A servo turns a robot's head through this part, 60° each way with up to 3 N·m. Heights count from the servo horn's top face, which has four M2.5 threads, 3.6 mm deep, on a 9 mm circle, at 45° to the line of the head's cross hole: two 6804 bearings (20 × 32 × 7) in a fixed housing lie at 0 to 7 and 37 to 44 mm, and the head's plastic sleeve, with a bore of 20.2 mm, starts at 50, is closed at 80, where it rests, and has a 4 mm cross hole at 68. The head weighs 0.7 kg, its weight must go into the bearings and not into the servo, and 100 are needed a year.

A single shaft of 20.01 mm runs from the horn to the head, a light press in both bearings. At 44 mm a collar of 23 mm sits on the upper bearing. It is small enough to touch only the inner ring, and it takes the head's weight off the servo. The top ends at 80 mm, where the sleeve rests on it.

The shaft is bored to 15 mm from above, down to a floor 5 mm thick. The four M2.5 screws go in through this bore, with room for their heads, and an 8 mm screw reaches 3 mm into the horn. At 3 N·m each takes 3,000 / (4 × 4.5) = 167 N if friction does nothing.

A 4 mm cross pin ties the head on, with 150 N at each wall. The wall is 2.5 mm of 7075.

It is turned from bar, and the pin hole is reamed in a jig.

The part in OpenSCAD (millimetres):

```openscad
// Neck shaft.

$fn = 96;
eps = 0.01;

JOURNAL = 0.01;
BEARING_BORE = 20;              // 6804
CROSS_PIN = 4;
DECK_Z = 1297;
DECK = 5;
STANDOFF_LENGTH = 70;
NECK_DECK_Z = DECK_Z + DECK + STANDOFF_LENGTH;
NECK_DECK = 4;
NECK_TOP = 1456;
NECK_PIN_DOWN = 12;
NECK_HOUSING = 44;

// M2.5 horn bolts
HORN_CLEAR = 2.9;
HORN_COUNT = 4;
HORN_CIRCLE = 9;
HORN_START = 45;

top = NECK_TOP - NECK_DECK_Z - NECK_DECK;
journal = BEARING_BORE + JOURNAL;
collar = 23;
collar_height = 4;
socket = 15;
floor_thickness = 5;
chamfer = 0.5;

module turned_shaft() {
    r = journal / 2;
    collar_top = NECK_HOUSING + collar_height;

    rotate_extrude()
        polygon([
            [0, 0],
            [r - chamfer, 0],
            [r, chamfer],
            [r, NECK_HOUSING],
            [collar / 2, NECK_HOUSING],
            [collar / 2, collar_top - chamfer],
            [collar / 2 - chamfer, collar_top],
            [r, collar_top],
            [r, top - chamfer],
            [r - chamfer, top],
            [socket / 2, top],
            [socket / 2, floor_thickness],
            [0, floor_thickness]
        ]);
}

module horn_holes() {
    for (k = [0 : HORN_COUNT - 1])
        rotate([0, 0, HORN_START + 360 * k / HORN_COUNT])
            translate([HORN_CIRCLE / 2, 0, -eps])
                cylinder(d = HORN_CLEAR, h = floor_thickness + 2 * eps);
}

module cross_pin_hole() {
    translate([0, 0, top - NECK_PIN_DOWN])
        rotate([0, 90, 0])
            cylinder(d = CROSS_PIN, h = journal + 2, center = true);
}

difference() {
    turned_shaft();
    horn_holes();
    cross_pin_hole();
}
```
